In the piston of a magnetic coupling, three ring magnets are stacked on a 5 mm shaft with like poles facing. This part sits against each magnet pole face and leads the field outward, through a stainless tube of 15 mm bore, to a matching set. The magnets are 14.2 mm outside, 5.2 mm inside and 5 mm thick. Wear rings guide the piston, but tolerances let the stack shift up to 0.2 mm off the tube's axis, and this part must not touch the bore. The stack is clamped endways, and its poles must line up with the outer set. Four go into each piston, 12,000 a year.

It has to gather field from up to two magnet faces and send it out through its rim, so it is mild steel, DC01. At 12,000 a year it is stamped from strip. Both faces are then ground to 2 mm ±0.02, since four thicknesses add up along the stack, and the ring is zinc plated.

Two magnet faces offer about 274 mm², and the rim at 2 mm thick about 90 mm². If 0.5 T leaves the faces, the rim carries 1.5 T. A 1 mm ring would have to carry 3 T, more than mild steel can.

The outside is 14.3 mm. That is 0.35 mm clear of the bore, so 0.15 mm is left after the worst shift, and it stands just proud of the magnets. The hole is 5.15 mm, to slide over the shaft.

The part in FreeCAD (millimetres):

```python
"""Inner yoke."""

import FreeCAD as App
import Part
from FreeCAD import Vector

BORE = 15
YOKE_T = 2  # +-0.02, ground on both faces
YOKE_GAP = 0.35  # to the tube
YOKE_PLAY = 0.15  # on the piston shaft
PISTON_SHAFT_D = 5
INNER_YOKE = (BORE - 2 * YOKE_GAP, PISTON_SHAFT_D + YOKE_PLAY)


def plain_ring(outside, inside, length):
    ring = Part.makeCylinder(outside / 2, length)
    return ring.cut(Part.makeCylinder(inside / 2, length))


result = plain_ring(*INNER_YOKE, YOKE_T)
Part.show(result)
```
